Shaft of a driven wheel on a 30 t rail cart, 16 rpm both ways. Positions run along the axis from the midpoint between its bearings; minus is toward the motor.
- Wheel hub: bore 85 mm, from −45 to +55, pressed home toward minus; key 22 × 14 × 80.
- Bearings: bore 75, from 82 to 113 on both sides.
- Spacer sleeves fill 55 to 82 on both sides. Their bores, and the hub's at −45, have 2.5 mm chamfers.
- Coupling hub: bore 65, from −240 to −160; key 18 × 11 × 70. A sleeve fills −160 to −113.
- An end plate with one M12 screw clamps the outer bearing's inner ring at +113.
- Wheel load 95 kN, side push 9.5 kN at 225 mm radius: up to 58.5 kN on a bearing. Torque peaks at 3600 N·m.
- 120 a year.

Everything is threaded on from the ends, so the diameters step down from one collar: 100 mm, between −55 and −45. The wheel is pressed against one side of it and a sleeve bears on the other.

Bending is highest under the hub. If the whole load entered at the middle, across the key seat, it would be 58.5 kN × 97.5 mm / 53.6 cm³ = 106 MPa, reversing each turn. I choose tempered 42CrMo4, turned and then ground on its seats.

The three shoulders between the bearings have R2 fillets, which the 2.5 mm chamfers clear. The step from 75 to 65 has none: it lies at the inner bearing's far end and sees little but torque, 67 MPa at the peak.

The wheel and coupling seats are 0.06 mm oversize, the bearing seats 0.03. The journals end at 112.5, half a millimetre short of the bearings, so the end plate clamps the ring and not the shaft.

CAD program (CadQuery, mm):

```python
"""Drive shaft."""

import cadquery as cq

PITCH = {3: 0.5, 4: 0.7, 5: 0.8, 6: 1, 8: 1.25, 10: 1.5, 12: 1.75, 16: 2}
PRESS = 0.03
LEAD_IN = 1
HUB_PRESS = 0.06
TREAD_W = 90
FLANGE_W = 20
WHEEL_W = TREAD_W + FLANGE_W
HUB_W = 100
COLLAR_D, SEAT_D, JOURNAL_D, COUPLING_BORE = 100, 85, 75, 65  # steps of the wheel shafts
WHEEL_KEY, COUPLING_KEY = (22, 14, 80, 9), (18, 11, 70, 7)  # DIN 6885 A: width, height, length, depth in the shaft
SHAFT_R = 2
SLEEVE_AT = WHEEL_W / 2
COLLAR_AT, HUB_AT = SLEEVE_AT - HUB_W, SLEEVE_AT - HUB_W / 2  # the hub is pressed home against the collar
BEARING_W = 31
BEARING_AT = 82
RETAINER_SCREW = 12
RETAINER_THREAD = 30
RETAINER_GAP = 0.5
BEARING_END = BEARING_AT + BEARING_W
SHAFT_END = BEARING_END - RETAINER_GAP
COUPLING_L = 80
COUPLING_AT = 160


def rims(part, *places):
    """The round edges of the given diameters at the given heights."""
    return part.edges("%CIRCLE").filter(
        lambda e: any(abs(2 * e.radius() - d) < 0.2 and abs(e.Center().z - z) < 0.01 for d, z in places)
    )


def tapped(d, depth, top):
    """A blind tapped hole with the run-out of its tap drill."""
    end = cq.Workplane("XY", origin=(0, 0, top))
    drill = end.circle(round(d - PITCH[d], 1) / 2).extrude(-(depth + 3 * PITCH[d]))
    return cq.Workplane("XY", origin=(0, 0, top)).circle(d / 2).extrude(-depth).union(drill)


def key_seat(key, shaft_d, middle):
    """The outline of a key on the floor of its seat, on the +x side of a shaft."""
    floor = cq.Plane(origin=(shaft_d / 2 - key[3], 0, middle), xDir=(0, 0, 1), normal=(1, 0, 0))
    return cq.Workplane(floor).slot2D(key[2], key[0])


SEAT_END, SHAFT_TIP = SLEEVE_AT - RETAINER_GAP, COUPLING_AT + COUPLING_L
SHAFT_STEPS = [
    (JOURNAL_D + PRESS, -SHAFT_END, SHAFT_END),
    (COLLAR_D, -SLEEVE_AT, COLLAR_AT),
    (SEAT_D + HUB_PRESS, COLLAR_AT, SEAT_END),
    (COUPLING_BORE + HUB_PRESS, -SHAFT_TIP, -SHAFT_END),
]  # diameter, from, to

shaft = cq.Workplane("XY")
for d, start, end in SHAFT_STEPS:
    shaft = shaft.union(cq.Workplane("XY", origin=(0, 0, start)).circle(d / 2).extrude(end - start))

shaft = rims(
    shaft, (JOURNAL_D, SHAFT_END), (SEAT_D, SEAT_END), (JOURNAL_D, -SHAFT_END), (COUPLING_BORE, -SHAFT_TIP)
).chamfer(LEAD_IN)
shaft = rims(shaft, (JOURNAL_D, -SLEEVE_AT), (SEAT_D, COLLAR_AT), (JOURNAL_D, SEAT_END)).fillet(SHAFT_R)

result = (
    shaft
    .cut(key_seat(WHEEL_KEY, SEAT_D, HUB_AT).extrude(WHEEL_KEY[1]))
    .cut(tapped(RETAINER_SCREW, RETAINER_THREAD, SHAFT_END))
    .cut(key_seat(COUPLING_KEY, COUPLING_BORE, COUPLING_L / 2 - SHAFT_TIP).extrude(COUPLING_KEY[1]))
)
```
